Long side wall of a troweling robot's electrics bay; 100 a year. Datum: mid-length, and the floor under the parked robot; mm.

- Rims of the hood and end walls cover its edges. They reach down to 586 and in to ±554, and follow 28° slopes at the upper and lower corners.
- Two door leaves, 322 x 188, centred at ±214, height 480.
- Two 92 mm fans at ±473, height 479, four M4 screws 82.5 apart.
- Under each fan a sensor housing: two screws ±33.5 from its middle at 394.5, an M12 gland at 382.
- Frame tubes, 19 square, pass outward at ±295 with their tops at 302; they are already there when the panel is lowered into place.
- Five M5 weld studs on its back hold it to the deck and the corner posts: at 0 and ±450, height 357, and at ±548, height 488.
- It should hide the chassis down to about 250.
- Splash-proof to IP54, outdoors.

Apart from the studs, which are welded on afterwards and need no holes, everything here is an opening in a flat wall, so one laser-cut sheet carries them all: 1.52 mm DC01. The outline runs to ±566 and up to 598, which tucks it 12 mm behind the rims at the top and the ends, and its corners follow their slopes.

The doorways are 326 x 192, leaving a 2 mm gap round each leaf. Above them only a narrow strip remains, so I fold the top edge inward by 18 mm. That is the panel's only bend, and it stiffens the strip over both doors.

Each fan gets an 88.2 mm opening with four 4.5 mm holes, and each sensor housing two screw holes and a 12.5 mm hole for its gland.

For the frame tubes I cut slots up from the lower edge, 22 mm wide and up to 303.5, with 1.5 mm of clearance. Closed holes would not let the panel come down over tubes that are already welded on.

The part in build123d (millimetres):

```python
"""Front panel."""

from math import radians, sin, tan
from build123d import *

SHEET, BEND_R = 1.52, 1.5
TUBE = 19.05
CLEAR = {3: 3.4, 4: 4.5, 5: 5.5, 6: 6.6, 8: 9, 10: 11}
BODY_X = 600
ROOF_Z = 632
SKIRT_Z = 252
ROOF_X = 479
SLOPE = 28
FALL = tan(radians(SLOPE))
SHOULDER_Z = ROOF_Z - (BODY_X - ROOF_X) * FALL
END_Z = 350  # where the ends begin to slope in
PANEL_X, PANEL_TOP, PANEL_LIP = 566, 598, 18
DOOR_X0 = 51
DOOR_X1 = 377
DOOR_Z0 = 384
DOOR_Z1 = 576
VENT_X = 473
VENT_Z = 479
FAN_BORE = 88.2
FAN_HOLES = 82.5
POD_Z = 368
POD_SCREW_X = 33.5
POD_SCREW_Z = 26.5
POD_LEAD_Z = 14
ISOLATOR_Z = 530
ISOLATOR_BOSS = 52
ISOLATOR_SCREWS = 56
RAIL_Z = 302
ARCH_X = 295
POD_GLAND_HOLE = 12.5
Z = Vector(0, 0, 1)
SIDES = (-1, 1)


def rounded(points, radii, close=False):
    """A wire through the points, with an arc at each corner that has a radius."""
    points = [Vector(p) for p in points]
    radii = list(radii) if close else [0, *radii, 0]
    corners = []
    for k, (p, r) in enumerate(zip(points, radii)):
        if r:
            a, b = ((q - p).normalized() for q in (points[k - 1], points[(k + 1) % len(points)]))
            half = radians(a.get_angle(b)) / 2
            corners.append([p + a * (r / tan(half)), p + (a + b).normalized() * (r / sin(half) - r), p + b * (r / tan(half))])
        else:
            corners.append([p])
    edges = []
    for here, onward in zip(corners, corners[1:] + corners[:close]):
        if len(here) == 3:
            edges.append(Edge.make_three_point_arc(*here))
        if (onward[0] - here[-1]).length > 1e-6:
            edges.append(Edge.make_line(here[-1], onward[0]))
    return Wire(edges)


def outline(plane, *corners):
    """A sketch through corners (u, v) or (u, v, radius), facing as the plane does."""
    if sum(a[0] * b[1] - a[1] * b[0] for a, b in zip(corners, corners[1:] + corners[:1])) < 0:
        corners = corners[::-1]
    face = Face(rounded([c[:2] for c in corners], [c[2] if len(c) > 2 else 0 for c in corners], close=True))
    return plane * (face if face.normal_at().Z > 0 else -face)


def both_ways(*corners):
    """The corners of a right half, followed by those of the left."""
    return [*corners, *[(-c[0], *c[1:]) for c in reversed(corners)]]


def folded(plane, points, t=SHEET, r=BEND_R):
    """The section of a folded sheet; the metal lies to the right of the line through the points."""
    near = [Vector(p) for p in points]
    ways = [(b - a).normalized() for a, b in zip(near, near[1:])]
    right = [w.cross(Z) for w in ways]
    far = [p + (m + n) * (t / (1 + m.dot(n))) for p, m, n in zip(near, right[:1] + right, right + right[-1:])]
    outside = [a.cross(b).Z < 0 for a, b in zip(ways, ways[1:])]
    faces = rounded(near, [r + t * o for o in outside]), rounded(far, [r + t * (not o) for o in outside])
    face = Face(Wire([*faces[0].edges(), Edge.make_line(near[-1], far[-1]), *faces[1].edges(), Edge.make_line(far[0], near[0])]))
    return plane * (face if face.normal_at().Z > 0 else -face)


def grid_of(dx, dy):
    return sorted({(i * dx / 2, j * dy / 2) for i in SIDES for j in SIDES})


doors = True

inset, top = BODY_X - PANEL_X, PANEL_TOP - 5
shoulder = SHOULDER_Z - inset * tan(radians(45 - SLOPE / 2))
knee = END_Z - inset * FALL + 3
with BuildPart() as panel:
    corners = both_ways((PANEL_X - (knee - SKIRT_Z) / FALL, SKIRT_Z), (PANEL_X, knee), (PANEL_X, shoulder), (PANEL_X - (top - shoulder) / FALL, top))
    extrude(outline(Plane.XZ, *corners), -SHEET)
    extrude(folded(Plane.YZ, [(0, top), (0, PANEL_TOP), (PANEL_LIP, PANEL_TOP)]), ROOF_X - 24, both=True)
    with BuildSketch(Plane.XZ):
        for s in SIDES:
            with Locations((s * ARCH_X, SKIRT_Z)):
                RectangleRounded(TUBE + 3, 2 * (RAIL_Z + 1.5 - SKIRT_Z), 2)
            with Locations((s * VENT_X, VENT_Z)):
                Circle(FAN_BORE / 2)
                with Locations(*grid_of(FAN_HOLES, FAN_HOLES)):
                    Circle(CLEAR[4] / 2)
            with Locations((s * VENT_X, POD_Z + POD_LEAD_Z)):
                Circle(POD_GLAND_HOLE / 2)
            with Locations((s * VENT_X, POD_Z + POD_SCREW_Z)):
                with Locations(*grid_of(2 * POD_SCREW_X, 0)):
                    Circle(CLEAR[4] / 2)
            if doors:
                with Locations((s * (DOOR_X0 + DOOR_X1) / 2, (DOOR_Z0 + DOOR_Z1) / 2)):
                    RectangleRounded(DOOR_X1 - DOOR_X0, DOOR_Z1 - DOOR_Z0, 2)
        if not doors:
            with Locations((0, ISOLATOR_Z)):
                Circle(ISOLATOR_BOSS / 2 + 0.5)
                with Locations(*grid_of(ISOLATOR_SCREWS, ISOLATOR_SCREWS)):
                    Circle(CLEAR[4] / 2)
    extrude(amount=-SHEET, mode=Mode.SUBTRACT)

result = panel.part
```
